The welding cable's terminal sits on the front of a positioner's steel housing, whose wall is only 3.4 mm thick and is hard to reach from behind once the machine is built. This part gives the terminal's three M5 × 16 screws something to hold in, behind the wall. The screws are on a 36 mm circle, the first 30 degrees above horizontal, and pass through a 6 mm flange and then the wall. An insulating tube, 25 mm across, comes through the middle. Users drag on the cable with up to 200 N, 35 mm in front of the wall. The housing's ceiling is 29.6 mm above the centre. Plan for 300 a year.

The wall alone would give an M5 screw about four turns, and loose nuts are hard to hold from inside. So the threads go into a separate disc of 1/4 inch S235, laser cut, tapped and welded behind the wall. Its 6.35 mm gives eight turns, and the screws, which reach 6.6 mm past the wall, use all of them.

The cable's pull tips the terminal with 200 N × 35 mm = 7 N m, which is under 200 N on any one screw, so thread strength isn't in question.

The disc is 48 mm across, leaving 3.5 mm outside each thread and 5.6 mm to the ceiling. A 25.5 mm hole clears the tube. Three screws through the wall hold the disc in line while it is welded, so the threads match the wall's holes.

The model, in build123d:

```python
"""Nut plate. Welded behind the front wall, with the threads for the terminal's screws. +y is up on the machine, and +z points out through the wall."""

from math import cos, radians, sin
from build123d import *

HOLDER_D = 48
HOLDER_PCD = 36
HOLDER_TUBE_D = 25
NUT_PLATE_T = 6.35
ABOVE = (Align.CENTER, Align.CENTER, Align.MIN)


def polar(r, angle):
    return r * cos(radians(angle)), r * sin(radians(angle))


def circle_of(pcd, count, first):
    return [polar(pcd / 2, first + k * 360 / count) for k in range(count)]


HOLDER_SCREWS = circle_of(HOLDER_PCD, 3, 30)
HOLDER_HOLE = HOLDER_TUBE_D + 0.5

with BuildPart() as plate:
    Cylinder(HOLDER_D / 2, NUT_PLATE_T, align=ABOVE)
    Hole(HOLDER_HOLE / 2)
    with Locations(*HOLDER_SCREWS):
        Hole(5 / 2)

result = plate.part
```
